Dirty water leaves the robot's tank through a valve and must reach a rubber nozzle outside a bulkhead. Design the link between them.

Measure everything along the outlet axis from the bottom of the valve's socket. The socket is 14 mm deep and 20.1 mm across, in PVC made for solvent cement; the valve's bore is 15 mm. A rubber grommet in the bulkhead seals on a 20 mm outside diameter, and its lips span 22.5 to 29 mm. The nozzle has a cuff 10 mm deep, 19 mm across when free, which is stretched on. Its bend drops the water 14 mm beyond the cuff's end, and the water should fall between 50 and 60 mm from the datum.

Pressure is 0.03 bar. The water carries grit, feathers and ammonia. Annual need: 200.

All three neighbours want a plain 20 mm outside diameter, so a length of stock pipe does the job. PVC cements into the valve's socket and doesn't mind ammonia. It is only sawn to length.

The pipe is 20 × 1.5 mm, which leaves a 17 mm bore. That is wider than the valve's 15 mm, so whatever passes the valve won't catch here. At 0.03 bar the wall has next to no load; its job is to stay round under the grommet and the stretched cuff.

The length is 40 mm: 14 mm in the socket, then through the grommet, whose lip ends at 29 mm, then 10 mm under the cuff. That leaves 1 mm between grommet and cuff, and the water falls at 54 mm.

CAD program (CadQuery, mm):

```python
"""Drain spout."""

import cadquery as cq

DRAIN_X = 456

SPOUT_X = (DRAIN_X + 16, 512)
outside = 20
bore = 17
length = SPOUT_X[1] - SPOUT_X[0]

ring = cq.Workplane("XY").circle(outside / 2).circle(bore / 2).extrude(length)

result = ring
```
